We need the larger gear of a right-angle pair in a slow toy drive. Measure from the point where the two shafts cross.

Its mate is a PA6 straight bevel pinion with 12 teeth, module 1, 20 degree pressure angle, on the upright shaft. We want 1.67 to 1 down. The gear rides on a cross axle, 4.78 mm over its arms, which are 1.85 mm wide; it must drive the axle and still slide off by hand. A fixed PA6 cheek, 7.4 mm wide with a 4.9 mm bearing hole, stands 8.1 mm along that axle. Below the axle there is 12.1 mm before the bracket's base.

With the wheels held, the teeth carry about 10 N. The gear turns at 178 rpm, dry. One per toy, 50,000 a year.

Twelve teeth times 1.67 gives 20, so the pitch circle is 20 mm. The blank is 21.6 mm across, which leaves 1.3 mm over the bracket's base. Acetal suits a dry gear against a PA6 pinion, and the teeth mould cleanly because they draw out along the axis.

The teeth are 3.6 mm long over their tips, 3.2 mm of face and the rest out to the rim of the blank, with 0.2 mm of backlash. Their cone pushes the gear away from the crossing with 10 x tan 20 x sin 59 = 3 N, so its back, 7.9 mm out, bears on the cheek. A flat ring round the axle and the flat rim take that rubbing. Between them, four shallow recesses, 0.9 mm deep between 1.4 mm ribs, thin the disc.

The hub is 3.8 mm long. Its cross hole clears the axle by 0.04 mm a side and pinches it with four narrow ribs. The arms take the torque and the ribs only stop it from sliding.

The part in CadQuery (millimetres):

```python
"""Bevel gear."""

import math
import cadquery as cq

PITCH = 8
AXLE_D, AXLE_ARM, AXLE_EDGE = 4.78, 1.85, 0.3
CROSS_PLAY, CROSS_MOUTH, CROSS_LEAD = 0.04, 5.2, 0.5
CROSS_D = AXLE_D + 2 * CROSS_PLAY
RIB_W = 0.4
CROSS_RIB_L = 4
PLAY = 0.1  # the hub is half a pitch long, less this at each end
BUSH_D = 7.4
HALF_T = PITCH / 2 - 2 * PLAY
PRESSURE_ANGLE = 20
BEVEL_MODULE, PINION_TEETH, GEAR_TEETH, BEVEL_FACE, BEVEL_BACKLASH = 1, 12, 20, 3.2, 0.2
GEAR_D = 21.6
GEAR_BACK = 7.9
BEVEL_DISC = 0.95
GEAR_RECESS_R, GEAR_RECESS_DEPTH, GEAR_RIB, GEAR_EDGE = (4, 7.2), 0.9, 1.4, 0.4
GRIP = 0.02
SIDES = (-1, 1)


def cross(across, arm, edge, length):
    """A cross axle or its hole, up from z = 0."""
    return (
        cq.Workplane("XY")
        .rect(across + 1, arm)
        .extrude(length)
        .union(cq.Workplane("XY").rect(arm, across + 1).extrude(length))
        .intersect(cq.Workplane("XY").circle(across / 2).extrude(length))
        .edges("|Z")
        .filter(lambda corner: min(abs(corner.Center().x), abs(corner.Center().y)) > edge)
        .fillet(edge)
    )


def ribs(diameter, length):
    """The four ribs that pinch a peg of this diameter, centred on the origin."""
    return (
        cq.Workplane("XY")
        .box(2 * diameter, RIB_W, length)
        .union(cq.Workplane("XY").box(RIB_W, 2 * diameter, length))
        .cut(cq.Workplane("XY").cylinder(length, (diameter - GRIP) / 2))
    )


def cross_hole(length):
    """Up from its countersunk mouth at z = 0. The flanks are clear; a short rib bears on the tip of each arm, so that it slides at about 25 N."""
    hole = cross(CROSS_D, AXLE_ARM + 2 * CROSS_PLAY, AXLE_EDGE, length)
    hole = hole.cut(ribs(AXLE_D, CROSS_RIB_L).translate((0, 0, length / 2)))
    for z, up in ((0, 1), (length, -1)):
        mouth = cq.Solid.makeCone(
            CROSS_MOUTH / 2, CROSS_MOUTH / 2 - CROSS_LEAD, CROSS_LEAD, cq.Vector(0, 0, z), cq.Vector(0, 0, up)
        )
        hole = hole.union(cq.Workplane(obj=mouth))
    return hole


def half_tooth(radius, pitch_radius, thickness):
    """Half the angle, in degrees, that an involute tooth spans at this radius."""
    involute = lambda angle: math.tan(angle) - angle
    pressure = math.radians(PRESSURE_ANGLE)
    base = pitch_radius * math.cos(pressure)
    return math.degrees(thickness / 2 / pitch_radius + involute(pressure) - involute(math.acos(min(base / radius, 1))))


def bevel(teeth, mate, diameter, back, turn):
    """A straight bevel gear: its back on z = 0, the crossing of the shafts at z = back, a gap at the angle turn."""
    cone = math.atan2(teeth, mate)
    distance = BEVEL_MODULE * math.hypot(teeth, mate) / 2
    virtual_r = distance * math.tan(cone)

    def on_cone(height, along):
        """Radius and z of a point that lies height over the pitch cone at the heel, scaled toward the crossing."""
        return (along * (distance * math.sin(cone) + height * math.cos(cone)), back - along * (distance * math.cos(cone) - height * math.sin(cone)))

    def gap_section(along):
        flanks = []
        for side in SIDES:
            points = []
            for height in (-1.25 * BEVEL_MODULE, 0, 1.3 * BEVEL_MODULE):
                half = math.radians(half_tooth(virtual_r + height, virtual_r, math.pi * BEVEL_MODULE / 2 - BEVEL_BACKLASH / 2))
                across = (virtual_r + height) * (math.pi * BEVEL_MODULE / 2 / virtual_r - half)
                r, z = on_cone(height, 1)
                x = r * math.cos(across / r)
                points.append(cq.Vector(x, side * r * math.sin(across / r), z - back + (x - r) * math.tan(cone)) * along + cq.Vector(0, 0, back))
            flanks.append(points)
        low, high = flanks
        return cq.Wire.assembleEdges([
            cq.Edge.makeThreePointArc(*low),
            cq.Edge.makeLine(low[-1], high[-1]),
            cq.Edge.makeThreePointArc(*reversed(high)),
            cq.Edge.makeLine(high[0], low[0]),
        ])

    toe = 1 - BEVEL_FACE / distance
    tip_r, tip_z = on_cone(0.95 * BEVEL_MODULE, 1)
    rim_z = back - (back - tip_z) * diameter / 2 / tip_r
    toe_tip, toe_root = on_cone(0.95 * BEVEL_MODULE, toe), on_cone(-1.4 * BEVEL_MODULE, toe)
    gap = cq.Workplane(obj=cq.Solid.makeLoft([gap_section(0.6), gap_section(1.4)], True)).intersect(
        cq.Workplane("XY", origin=(0, 0, BEVEL_DISC)).box(2 * diameter, 2 * diameter, back, centered=(True, True, False))
    )
    blank = (
        cq.Workplane("XZ")
        .polyline([(0, 0), (diameter / 2, 0), (diameter / 2, rim_z), toe_tip, toe_root, (0, toe_root[1])])
        .close()
        .revolve(360, (0, 0, 0), (0, 1, 0))
    )
    for i in range(teeth):
        blank = blank.cut(gap.rotate((0, 0, 0), (0, 0, 1), turn + 360 * i / teeth))
    return blank


gear = bevel(GEAR_TEETH, PINION_TEETH, GEAR_D, GEAR_BACK, 0)
gear = gear.faces("<Z").edges().fillet(GEAR_EDGE)
gear = gear.union(cq.Workplane("XY").circle(BUSH_D / 2).extrude(HALF_T))

recess = (
    cq.Workplane("XY")
    .circle(GEAR_RECESS_R[1])
    .circle(GEAR_RECESS_R[0])
    .extrude(GEAR_RECESS_DEPTH)
    .cut(cq.Workplane("XY").rect(GEAR_D, GEAR_RIB).extrude(GEAR_RECESS_DEPTH))
    .cut(cq.Workplane("XY").rect(GEAR_RIB, GEAR_D).extrude(GEAR_RECESS_DEPTH))
)

result = gear.cut(recess).cut(cross_hole(HALF_T))
```
